- Wing hinge on the flank of a small wooden bird; one each side, so 1,200 a year.
- Datum: the hinge axis, running fore and aft. The flat wooden flank is 4 mm inboard of it.
- The body is 18 mm wide, and the opposite hinge is anchored at the same place, so stay within 8 mm of the flank.
- The wing's root is a fork with a gap of 8.5 mm, its floor 4 mm outboard of the axis. The wing swings from 43.5° up to 18° down, with up to 7° more by adjustment, about 30 times a minute.
- A smooth pin, 1.0 mm in diameter, is held tight in the wing and turns in this part. It is pushed in from the tail side.
- Load: well under 1 N running; 11 N upward if a wing is held and the drive stalls.
- No lubrication; visible, indoors.

The hinge turns here, so this should be the metal half: brass against a smooth pin lasts dry where wood would wear. Free-cutting brass is milled to a small block with a tenon.

The head is 8 mm wide, leaving 0.5 mm in the fork, and 4 mm thick with a full round of 2 mm radius about the axis. The wing can turn round it, and 2 mm remains to the fork's floor. The hole is 1.1 mm for the 1 mm pin, with 1.45 mm of metal around it and a countersink at one end, which faces the tail only on the right flank.

For the body I choose a glued tenon, 6 x 3 mm with rounded ends and 6 mm long, so a plain cutter can make its mortise. The shoulder around it sits on the flank and sets the 4 mm distance. At 11 N the tenon's root sees 44 N·mm, about 6 MPa, so the glue and the wood decide the strength, not the brass.

The part in FreeCAD (millimetres):

```python
"""Hinge lug. Its hinge is the y axis, and its tenon points to -x."""

import FreeCAD as App
import Part
from FreeCAD import Vector

LEAD_IN = 0.3
HINGE_X = 13
BODY_W = 18
LUG_W, LUG_T, LUG_HOLE = 8, 4, 1.1
LUG_REACH = HINGE_X - BODY_W / 2
TENON_W = 6
TENON_T = 3
TENON_L = 6

y, r = -LUG_W / 2, LUG_T / 2
profile = Part.Wire([
    Part.makePolygon([Vector(0, y, r), Vector(-LUG_REACH, y, r),
                      Vector(-LUG_REACH, y, -r), Vector(0, y, -r)]),
    Part.Arc(Vector(0, y, -r), Vector(r, y, 0), Vector(0, y, r)).toShape(),
])
lug = Part.Face(profile).extrude(Vector(0, LUG_W, 0))

x, r = -LUG_REACH, TENON_T / 2
c = TENON_W / 2 - r
slot = Part.Wire([
    Part.LineSegment(Vector(x, -c, -r), Vector(x, c, -r)).toShape(),
    Part.Arc(Vector(x, c, -r), Vector(x, c + r, 0), Vector(x, c, r)).toShape(),
    Part.LineSegment(Vector(x, c, r), Vector(x, -c, r)).toShape(),
    Part.Arc(Vector(x, -c, r), Vector(x, -c - r, 0), Vector(x, -c, -r)).toShape(),
])
tenon = Part.Face(slot).extrude(Vector(-TENON_L, 0, 0))
end_edges = [e for e in tenon.Edges if abs(e.CenterOfMass.x + LUG_REACH + TENON_L) < 1e-6]
tenon = tenon.makeChamfer(LEAD_IN, end_edges)
lug = lug.fuse(tenon).removeSplitter()

start, along = Vector(0, -LUG_W / 2, 0), Vector(0, 1, 0)
lug = lug.cut(Part.makeCylinder(LUG_HOLE / 2, LUG_W, start, along))
lug = lug.cut(Part.makeCone(LUG_HOLE / 2 + LEAD_IN, LUG_HOLE / 2, LEAD_IN, start, along))

result = lug
Part.show(result)
```
